- A servo drives a yoke from one end. This piece carries the yoke's other cheek on the servo's blind side, so that the shaft isn't bent.
- Datum: the cheek's inner face, on the shaft axis.
- Servo: a fixed round boss, 8 mm across, whose end is 0.5 mm from the datum, with a 0.4 mm chamfer. The case lies at 4.55 mm.
- Cheek: 1.5 mm sheet with four 2.3 mm holes on a 14 mm circle.
- Screws: four thread-forming screws 2 x 6 mm, each with a captive spring washer 0.5 mm thick under its head.
- Room: a plate on the case begins 10.5 mm from the axis.
- Motion: up to 180 degrees in all, start and stop, without lubrication.
- Load: 46 N radially. Of this, 36 N comes from a neighbouring joint's stall torque (1.67 N m over 47 mm) and the rest from the robot's weight.
- 28,000 a year, indoors.

A ball bearing would need a housing in 4.55 mm of height. A plain bush does, since the joint only swings and the load is small. Acetal slides dry on the plastic boss and can be moulded in one piece with its screw posts.

The bore is 8.2 mm, for 0.2 mm of play. Between the chamfers about 2.95 mm of it bears, so the pressure is 46 / (8 x 2.95) = 1.9 MPa, which is low for acetal. The height is 4.15 mm and leaves 0.4 mm to the case.

Its flange is 19.6 mm across and stays 0.7 mm clear of the plate. It is 3 mm thick; above that only a ring round the bore and four posts go on, which keeps the moulding from being thick all over. Each post has a 1.6 mm pilot right through. A 2 mm thread-forming screw gets 6 - 0.5 - 1.5 = 4 mm of thread there and ends inside the post, short of the case. Without its washer it would stand 0.35 mm out of the post.

The model, in FreeCAD:

```python
"""Idler. Turns on the servo's rear boss; z = 0 is the face on the cheek."""

import math
import FreeCAD as App
import Part
from FreeCAD import Vector

IDLER_PILOT = 1.6  # for 2 x 6 thread-forming screws
DRAFT = math.tan(math.radians(1))
SERVO_SPAN = 51.1
CASE_Z = 21
HORN_Z = SERVO_SPAN / 2
HORN_D = 20
HORN_PCD = 14
IDLER_BOSS = 8


def posts(spots, d, z0, z1, slope=DRAFT):
    """Drafted round posts, d across at z0; they widen up to z1, or narrow if the slope is negative."""
    return [Part.makeCone(d / 2, d / 2 + (z1 - z0) * slope, z1 - z0, Vector(x, y, z0)) for x, y in spots]


def pins(spots, d, z0, z1):
    return [Part.makeCylinder(d / 2, z1 - z0, Vector(x, y, z0)) for x, y in spots]


def ring(pcd, start=0):
    return [(pcd / 2 * math.cos(math.radians(start + 90 * k)), pcd / 2 * math.sin(math.radians(start + 90 * k))) for k in range(4)]


HORN_HOLES = ring(HORN_PCD, 45)


def pierce(shape, spots, d, reach=80):
    """Round holes square to the XY plane, to both sides of it."""
    return shape.cut(pins(spots, d, -reach, reach))


top = HORN_Z - CASE_Z - 0.4
disc = posts([(0, 0)], HORN_D - 0.4, 0, 3, -DRAFT)[0]
part = disc.multiFuse(posts([(0, 0)], 11, 3, top, -DRAFT) + posts(HORN_HOLES, 4.6, 3, top, -DRAFT)).removeSplitter()
part = pierce(part, [(0, 0)], IDLER_BOSS + 0.2).Solids[0]

# the bore's rim is the only edge centred on the axis at the top
rim = [e for e in part.Edges if e.CenterOfMass.distanceToPoint(Vector(0, 0, top)) < 0.01]
part = part.makeChamfer(0.3, rim)
part = pierce(part, HORN_HOLES, IDLER_PILOT)

result = part
Part.show(result)
```
